Two pressure tubes lie side by side on an underwater vehicle, and motor and lamp wires must pass from one to the other in the dry. Design the piece between them.

Each tube has a flat-bottomed pocket with rounded ends, 46.4 x 22.4 mm. The floors are parallel and 8.9 mm apart. From the pocket's centre, each floor has a 9 mm wire hole at 0 and 4.4 mm holes for #8-32 screws at ±12 mm along its length. The screws run through your piece and pull the tubes together.

It must seal to both floors at 30 bar outside with air inside, and it fixes the distance between the tubes. Fresh and sea water. 800 a year.

The tubes' spacing depends on this piece, so it has to be solid metal from floor to floor, with the seals sunk into it. It is 8.9 mm thick, milled from both sides in 6061-T6 and hard anodised.

The outline is a slot shape of 46 x 22 mm, which drops into the pockets with 0.2 mm all round. One seal on each face goes round all three holes, so the screws stay dry too. An AS568-122 O-ring fits: its mean length is π × 30.9 = 97 mm, and so is an oval 15.6 mm wide on 24 mm centres.

The grooves are 3.5 mm wide and 2 mm deep. They squeeze the 2.62 mm cord by 24 % and are 77 % full. Between the two grooves 4.9 mm of metal remains. Water pressure on the sealed area adds about 565 mm² × 3 MPa = 1.7 kN of clamping.

CAD program (CadQuery, mm):

```python
"""Hull spacer."""

import cadquery as cq

SIDE_X = 84.5
SIDES = (-1, 1)

SPACER_PITCH = 24
SPACER_W = 22
SPACER_WAY = 9
SPACER_HOLE = 4.4
HULL_SEAT = 49.4
SIDE_SEAT = 26.2
SPACER_T = SIDE_X - HULL_SEAT - SIDE_SEAT
FACE_GROOVE_W, FACE_GROOVE_DEPTH, SPACER_SEAL_W = 3.5, 2, 15.6  # for O-rings of 2.62 cord; an AS568-122 lies in it as an oval


def slot(width, height):
    return cq.Workplane("XY").slot2D(SPACER_PITCH + width, width).extrude(height)


groove = slot(SPACER_SEAL_W + FACE_GROOVE_W, FACE_GROOVE_DEPTH).cut(
    slot(SPACER_SEAL_W - FACE_GROOVE_W, FACE_GROOVE_DEPTH)
)

spacer = (
    slot(SPACER_W, SPACER_T)
    .cut(groove)
    .cut(groove.translate((0, 0, SPACER_T - FACE_GROOVE_DEPTH)))
    .pushPoints([(s * SPACER_PITCH / 2, 0) for s in SIDES])
    .circle(SPACER_HOLE / 2)
    .cutThruAll()
    .pushPoints([(0, 0)])
    .circle(SPACER_WAY / 2)
    .cutThruAll()
)

result = spacer
```
